This is the trim ring between a joint's metal housing and its removable lid. It closes the gap between two slanted faces and carries the lid's seal, to IP54. Take z along the joint's axis and x toward its side port, with z = 0 on the port's axis.

- Barrel skin: Ø89 at z = 0, tapering 1° a side toward the lid.
- Housing: ends on a plane through z = 24, rising 26° toward +x. Its round room is Ø82.5 at the floor, z = 9.5, and widens by 1.3° a side.
- Lid: starts 0.5 mm above a plane through z = 33, rising 20° toward +x. Its skirt's inner face lies 1.2 mm under the skin, from 0.5 to 4.3 mm above that plane.
- Seal: O-ring, 1.5 mm cord.
- A Ø78 circuit board is already in place when the ring goes on over it.

The ring stays on for good. Yearly need: 4,500.

Two slanted faces and a stepped lip would be slow to machine, so I mould the ring in PC-ABS and glue it to the housing.

The wall is 4.1 mm, which leaves a bore of at least 78.9 mm to pass the board. Above the lid's plane stands a lip 3.8 mm high. Its outer face is 1.4 mm under the skin, so the skirt slides over it with 0.2 mm of play. From 2.2 mm up it steps back to 2.4 mm under the skin. There the cord has 1.2 mm of room and is squeezed by a fifth.

Below, a spigot reaches 2.5 mm into the housing's room with 0.1 mm of play all round and centres the ring. The slanted face then fits at one angle only, so no key is needed. The spigot stops at x = -16.5. Carried on round the low side, it would run into the room's floor.

The model, in FreeCAD:

```python
"""Small stripe."""

import FreeCAD as App
import Part
from FreeCAD import Vector
from math import radians, tan


class Small:
    neck, barrel = 86, 89
    front, back = -46, 60
    seam, cover_seam = 24, 33
    deck, room = 9.5, 82.5


SEAM_SLANT, COVER_SLANT, BARREL_DRAFT = 26, 20, 1
STRIPE_WALL = 4.1
STRIPE_LIP = 3.8
CORD = 1.5
COVER_SKIRT = 1.2
CORD_SEAT = 2.2
STRIPE_SPIGOT = 2.5
MOULDED_PLAY = 0.1
SQUEEZE = 0.2
ROOM_DRAFT = 1.3


def turn(profile):
    """Revolves an outline of (diameter, z) about z."""
    points = [Vector(d / 2, 0, z) for d, z in profile]
    outline = Part.Face(Part.makePolygon(points + points[:1]))
    return outline.revolve(Vector(0, 0, 0), Vector(0, 0, 1), 360)


def level(z):
    return App.Placement(Vector(0, 0, z), App.Rotation())


def slanted(z, angle):
    return App.Placement(Vector(0, 0, z), App.Rotation(Vector(0, 1, 0), -angle))


def space_above(plane):
    """A block that stands on a plane and is larger than the part."""
    block = Part.makeBox(200, 200, 200, Vector(-100, -100, 0))
    block.Placement = plane
    return block


def barrel_r(s, z):
    """The barrel is widest on the port's axis: crowned toward the output, drafted toward the cover."""
    if z >= 0:
        return s.barrel / 2 - z * tan(radians(BARREL_DRAFT))
    return s.barrel / 2 - (s.barrel - s.neck) / 2 * (0.4 + 0.6 * z / s.front) * z / s.front


def room_outline(s, floor, top, wall=0):
    return [(s.room + 2 * wall + 2 * (z - s.deck) * tan(radians(ROOM_DRAFT)), z) for z in (floor, top)] + [(0, top)]


def drafted(s, inset, z0, z1):
    """Two corners of an outline that follows the barrel at a depth below its skin."""
    return [(2 * (barrel_r(s, z) - inset), z) for z in (z0, z1)]


def slanted_ring(s, outer, inner, below, above):
    ring = turn(drafted(s, outer, 0, s.back) + drafted(s, inner, s.back, 0))
    return ring.common(space_above(below)).cut(space_above(above))


CORD_INSET = COVER_SKIRT + (1 - SQUEEZE) * CORD
s = Small

seam, top = slanted(s.seam, SEAM_SLANT), slanted(s.cover_seam, COVER_SLANT)

# it centres the stripe in the housing, and the slant then clocks it
spigot = turn([(0, 0)] + room_outline(s, 0, s.back, -MOULDED_PLAY))
spigot = spigot.common(space_above(seam * level(-STRIPE_SPIGOT)))
spigot = spigot.cut(space_above(seam * level(0.5)))
spigot = spigot.common(Part.makeBox(200, 200, 200, Vector(-s.room / 5, -100, -100)))

part = slanted_ring(s, 0, 2 * STRIPE_WALL, seam, top * level(STRIPE_LIP)).fuse(spigot)
part = part.cut(turn([(0, 0)] + drafted(s, STRIPE_WALL, 0, s.back) + [(0, s.back)]))
part = part.cut(slanted_ring(s, -1, COVER_SKIRT + 2 * MOULDED_PLAY, top, top * level(5)))  # the lip centres the cover
part = part.cut(slanted_ring(s, -1, CORD_INSET, top * level(CORD_SEAT), top * level(5)))  # the O-ring is squeezed radially, at any height of the cover

result = part.removeSplitter()
Part.show(result)
```
